Background: a small drawer in the top row of a chest is a plain box with a separate show front screwed to it. This part is the box's front wall. Datum: middle of the box's width and its lower edge; mm, seen from the front.

- Box 377.2 wide outside. The side walls are plywood, 12 thick and 140 high.
- A 6 mm bottom panel, its underside 12.75 up, must be held along this wall.
- The show front's centre lies 5.75 to the right and 91 up. It has screw pilots 140 either side of that centre, 30 above and below, for 4 mm screws with 15 mm heads.
- It must be adjustable by 2 in every direction.
- Two M4 handle screws with 16 mm washers pass through, 96 either side of the same centre.
- Load: a 30 N pull, and at worst a child's 267 N downwards on the show front.
- Height up to 150. 600 a year.

Pulling the drawer tries to tear this wall off the sides, so the corners are half-blind dovetails: the flare holds even if the glue weakens. The wall is plywood, 377.2 × 12 × 140. Each end has five sockets, 8 deep, which leaves 4 mm of wood in front. A 14° router cutter 12.7 mm across makes them, so their backs are round.

The groove for the bottom is 6.5 wide and 5 deep, centred 16 up. That is also the lowest socket's height, so the side's tail fills the groove's open end.

All six holes are 8 mm. Around a 4 mm screw that gives the 2 mm of adjustment, and the wide heads and washers still cover them. The pattern sits 5.75 right of centre, to follow the show front. The child's weight is held by clamping. If that slips, the front drops 4 mm at most, from its highest setting, before the screws bear on the holes.

The part in FreeCAD (millimetres):

```python
"""Upper right box front."""

import FreeCAD as App
import Part
from FreeCAD import Vector
from math import radians, tan

WIDTH = 866
HEIGHT = 1060
PANEL = 20  # rails, and boards with their veneers
ROWS = 5
PITCH = HEIGHT / ROWS
INNER = WIDTH - 2 * PANEL
THIN = 6  # back and drawer bottoms
GROOVE_W = THIN + 0.5
SLIDE_T = 12.7
SIDE_PLAY = 0.2  # each slide's sprung mounting tabs take up 0 to 0.5 of extra room
GAP = 3
WIDE, NARROW = "Wide", "Narrow"
FRONT_W = {WIDE: WIDTH, NARROW: (WIDTH - GAP) / 2}
OPENING = {WIDE: INNER, NARROW: (INNER - PANEL) / 2}
BOX_W = {size: opening - 2 * (SLIDE_T + SIDE_PLAY) for size, opening in OPENING.items()}
BOX_T = 12
BOX_LIFT = 5
BOX_H = {"Lower": 160, "Middle": 180, "Upper": 140}
BOX_X, NARROW_X = (OPENING[NARROW] + PANEL) / 2, (FRONT_W[NARROW] + GAP) / 2  # middles of an upper box and its front
TAILS, TAIL_EDGE, TAIL_L, TAIL_T = 5, 16, 8, 5.5  # half-blind dovetails; a tail's round back begins TAIL_T deep
TAIL_W, TAIL_FLARE, TAIL_PLAY = 12.7, 14, 0.1  # for a 1/2 inch, 14 degree cutter
MOUTH_W = TAIL_W - 2 * TAIL_L * tan(radians(TAIL_FLARE))
SOCKET_IN = TAIL_T - TAIL_PLAY  # the tail's back beds in the socket's end, which sets the box's width
BOX_GROOVE = 5
FRONT_SCREW_X, FRONT_SCREW_Z = {WIDE: 340, NARROW: 140}, 30
FLOAT_HOLE = 8  # in the box front: a drawer front can be set 2 each way before its screws are tightened
POST_SPAN = {WIDE: 384, NARROW: 192}
BOTH = (-1, 1)


def size_of(kind):
    return NARROW if kind == "Upper" else WIDE


def tail_heights(kind):
    return [TAIL_EDGE + k * (BOX_H[kind] - 2 * TAIL_EDGE) / (TAILS - 1) for k in range(TAILS)]


def front_middle(kind):
    """Height of the front's middle over the lower edge of its box."""
    return PITCH / 2 - BOX_LIFT - (PANEL if kind == "Lower" else PANEL / 2)


def pull_holes(size):
    return [(s * POST_SPAN[size] / 2, 0) for s in BOTH]


def front_holes(size):
    return [(s * FRONT_SCREW_X[size], t * FRONT_SCREW_Z) for s in BOTH for t in BOTH]


def profile(points):
    return Part.Face(Part.makePolygon([Vector(0, y, r) for r, y in points + points[:1]]))


def dovetail(play):
    """A socket, or with play its tail: round at the back, flat toward +x, its root on y = 0."""
    half = [(TAIL_W / 2 - play, -TAIL_L), (MOUTH_W / 2 - play, 0)]
    back = profile([(0, -TAIL_L), *half, (0, 0)]).revolve(Vector(0, 0, 0), Vector(0, -1, 0), 180)
    flat = profile([*half, *[(-r, y) for r, y in half[::-1]]]).extrude(Vector(TAIL_T, 0, 0))
    return back.fuse(flat).removeSplitter()


def box_back(kind):
    """Its inner face lies on y = 0."""
    width, socket = BOX_W[size_of(kind)], dovetail(0)
    back = Part.makeBox(width, BOX_T, BOX_H[kind], Vector(-width / 2, -BOX_T, 0))
    for s in BOTH:
        turned = socket.rotated(Vector(0, 0, 0), Vector(0, 1, 0), 90 - 90 * s)
        for z in tail_heights(kind):
            back = back.cut(turned.translated(Vector(s * (width / 2 - SOCKET_IN), 0, z)))
    groove = Part.makeBox(
        width, BOX_GROOVE, GROOVE_W, Vector(-width / 2, -BOX_GROOVE, TAIL_EDGE - GROOVE_W / 2)
    )
    return back.cut(groove)


kind = "Upper"
hand = 1

size, blank = size_of(kind), box_back(kind)
middle = Vector(hand * (NARROW_X - BOX_X), 0, front_middle(kind))
holes = [
    Part.makeCylinder(FLOAT_HOLE / 2, BOX_T, middle + Vector(x, 0, z), Vector(0, -1, 0))
    for x, z in pull_holes(size) + front_holes(size)
]

result = blank.cut(holes).removeSplitter()
Part.show(result)
```
